This pinion passes a servo motor's torque to the large gear that swings a robot round. Distances count along the shaft from the motor's flange. The shaft is 35 mm in diameter from a shoulder at 8 mm to its end at 79 mm, with a 10 mm wide key and an M12 thread in the end. The large gear has 108 teeth of module 3, 20° pressure angle, between 104 and 128 mm; its axis is 195 mm away. A 55 × 80 × 13 mm ball bearing may be used, in a housing bore that runs from 64 to 93 mm. Motor and pinion are put in together through that 80 mm bore. The peak torque is 71 N·m, reversing, at up to 3,700 rpm, in grease. The machine sells 120 a year.

The centre distance fixes the teeth: 2 × 195 / 3 − 108 = 22. Their tip diameter of 72 mm passes the 80 mm bore. The face is 27 mm wide and overlaps the large gear at both ends.

At 71 N·m the tooth force is 71 / 0.033 = 2,150 N, beyond the end of the motor's shaft. A 55 mm ground journal right behind the teeth therefore takes the bearing, which relieves the motor's own bearing of most of the load. The collar that stops this bearing is 61 mm across with a 0.5 mm chamfer, so its flat reaches 60 mm. The ring's own 1 mm corner ends at 57 mm; the flat of a 58 mm collar would end there too, and leave the ring nothing to seat on. The collar stands 1.25 mm above the tooth roots, so the hob runs out into it: an 80 mm hob marks 10 of its 11 mm, and leaves the bearing's seat whole.

A pocket 44 mm wide inside the toothed end holds a washer and the M12 screw. They draw the pinion against the shaft's shoulder; the pocket's floor lies 1 mm beyond the shaft's end, so the screw clamps the pinion and not the shaft. Under the tooth roots 7 mm of wall remains.

The blank is turned, broached and hobbed from 16MnCr5, then case-hardened for the flanks and ground on bore, journal and teeth.

CAD program (FreeCAD, mm):

```python
"""Swivel pinion."""

import math
import FreeCAD as App
import Part
from FreeCAD import Vector

Z = Vector(0, 0, 1)


def polar(radius, angle):
    return radius * math.cos(math.radians(angle)), radius * math.sin(math.radians(angle))


def lathed(points):
    """The solid of revolution through (diameter, height)."""
    profile = [Vector(d / 2, 0, z) for d, z in points]
    return Part.Face(Part.makePolygon(profile + profile[:1])).revolve(Vector(0, 0, 0), Z, 360)


def stepped(start, *steps, bore=False, lead=0.5):
    """Steps of (diameter, end) from start, with a lead-in chamfer on each outer corner where the diameter changes by more than 3 leads."""
    way, points, z = -1 if bore else 1, [], start
    for k, (d, end) in enumerate(steps):
        before = k == 0 or way * (d - steps[k - 1][0]) > 3 * lead
        after = k == len(steps) - 1 or way * (d - steps[k + 1][0]) > 3 * lead
        points += [(d - 2 * way * lead, z), (d, z + lead)] if before else [(d, z)]
        points += [(d, end - lead), (d - 2 * way * lead, end)] if after else [(d, end)]
        z = end
    return points


def hub_keyway(d, z0, z1):
    width, depth = KEY
    return Part.makeBox(d / 2 + depth, width + 0.02, z1 - z0, Vector(0, -width / 2 - 0.01, z0))


BACKLASH = 0.12


def half_gap(module, teeth, r):
    """Half the angle between two 20 degree involute teeth at radius r."""
    pitch_r = module * teeth / 2
    pressure = math.radians(20)
    here = math.acos(min(pitch_r * math.cos(pressure) / r, 1))
    return math.degrees((math.pi * module / 2 + BACKLASH) / (2 * pitch_r) - math.tan(pressure) + pressure + math.tan(here) - here)


def spur_gaps(module, teeth, z0, z1):
    """The gaps between the teeth; one lies on +x."""
    pitch_r = module * teeth / 2
    root, tip = pitch_r - 1.25 * module, pitch_r + 1.2 * module
    low = max(root, pitch_r * math.cos(math.radians(20)))
    left, right = ([Vector(*polar(r, side * half_gap(module, teeth, r)), z0) for r in (root, low, (low + tip) / 2, tip)] for side in (1, -1))
    edges = [
        Part.Arc(left[1], left[2], left[3]).toShape(),
        Part.LineSegment(left[3], right[3]).toShape(),
        Part.Arc(right[3], right[2], right[1]).toShape(),
    ]
    if low > root:
        edges.append(Part.LineSegment(right[1], right[0]).toShape())
    edges.append(Part.LineSegment(right[0], left[0]).toShape())
    if low > root:
        edges.append(Part.LineSegment(left[0], left[1]).toShape())
    gap = Part.Face(Part.Wire(edges)).extrude(Z * (z1 - z0))
    return [gap.rotated(Vector(0, 0, 0), Z, k * 360 / teeth) for k in range(teeth)]


# AC servo motor 6.5 kW
MOTOR_SHOULDER, MOTOR_SHAFT, MOTOR_REACH = 8, 35, 79
KEY = (10, 3.3)  # width, depth in the hub
PEDESTAL_TOP = 420
GEAR_BOTTOM = 292
MODULE, TEETH = 3, 22
GEAR_Z0, GEAR_Z1 = PEDESTAL_TOP - GEAR_BOTTOM - 26, PEDESTAL_TOP - GEAR_BOTTOM + 1
TIP_D = MODULE * (TEETH + 2)
PINION_BEARING_Z, PINION_WEB, PINION_WASHER_D = 78, MOTOR_REACH + 1, 43
# The 61 collar stops the bearing; it stands above the tooth roots, and the hob runs out into it
outside = stepped(MOTOR_SHOULDER, (54, PINION_BEARING_Z - 2), (55, PINION_BEARING_Z + 13), (61, GEAR_Z0), (TIP_D, GEAR_Z1))
inside = stepped(MOTOR_SHOULDER, (MOTOR_SHAFT, PINION_WEB), (PINION_WASHER_D + 1, GEAR_Z1), bore=True)

wheel = lathed(outside + inside[::-1])
wheel = wheel.cut(spur_gaps(MODULE, TEETH, GEAR_Z0, GEAR_Z1))
wheel = wheel.cut(hub_keyway(MOTOR_SHAFT, MOTOR_SHOULDER, GEAR_Z1))

result = wheel.removeSplitter()
Part.show(result)
```
